An upright gearmotor turns a pallet wrapper's arm through a chain. This part stands on a sliding foot and holds the gearbox by its back.

Datum: the part's lower edge, at mid-width.
- Foot: 160 mm wide and 15 mm thick; the part stands along its front edge.
- Gearbox feet: two, each 44 mm wide, touching from 5 to 148 mm up. Four M10 threads, 55 mm either side, at 30 and 120 mm.
- An M10 take-up bolt from behind, at mid-width, 25 mm up, draws the drive back to tension the chain.
- Side walls 170 mm apart limit the width.
- When the brake closes, the chain pulls forward with 14 kN, 60 mm below the datum.
- 40 a year.

The chain pulls below the plate, so it draws the gearbox's lower end forward and tips its top back over the foot. Once bolted, the cast feet stiffen everything above 5 mm. The plate works alone only in the strip beneath them, where the moment is 14 kN x 65 mm = 0.91 kNm.

Across 160 mm of width, 15 mm of S235 sees about 150 MPa there. A 10 mm plate would see about 340 MPa, well past its yield of 235 MPa. Hence 15 mm, which also gives the take-up bolt a full M10 thread in the plate itself.

The width matches the foot and leaves 5 mm to each side wall. The height of 160 mm covers the gearbox feet. Four 11 mm clearance holes take the gearbox bolts from behind, where a spanner reaches them. The outline is laser cut, and the plate is drilled, tapped and welded to the foot.

The part in CadQuery (millimetres):

```python
"""Motor plate, drawn lying on its back: y runs up the plate, and z forward to the gearbox."""

import cadquery as cq


def grid(xs, ys):
    return [(x, y) for y in ys for x in xs]


def both(size):
    return -size, size


def shifted(points, by):
    return [(x + by[0], y + by[1]) for x, y in points]


CLEAR = {3: 3.4, 4: 4.5, 5: 5.5, 6: 6.6, 8: 9, 10: 11, 12: 13.5, 16: 17.5}
BOOM = 180
BOOM_Z = 2980
BOOM_TOP = BOOM_Z + BOOM
DRIVE_Z = 3170
DRIVE_BOLTS = grid(both(55), (50, 140))
MOTOR_PLATE_W = 160
MOTOR_PLATE_T = 15
MOTOR_PLATE_H = 160
MOTOR_PAD_T = 15
MOTOR_FOOT_Z = BOOM_TOP + MOTOR_PAD_T
TAKE_UP_Z = 3215

foot_top = MOTOR_FOOT_Z + MOTOR_PLATE_T

result = (
    cq.Workplane("XY")
    .box(MOTOR_PLATE_W, MOTOR_PLATE_H, MOTOR_PLATE_T, centered=(True, False, False))
    .faces(">Z")
    .workplane(origin=(0, 0, 0))
    .pushPoints(shifted(DRIVE_BOLTS, (0, DRIVE_Z - foot_top)))
    .hole(CLEAR[10])
    .pushPoints([(0, TAKE_UP_Z - foot_top)])
    .hole(10)
)
```
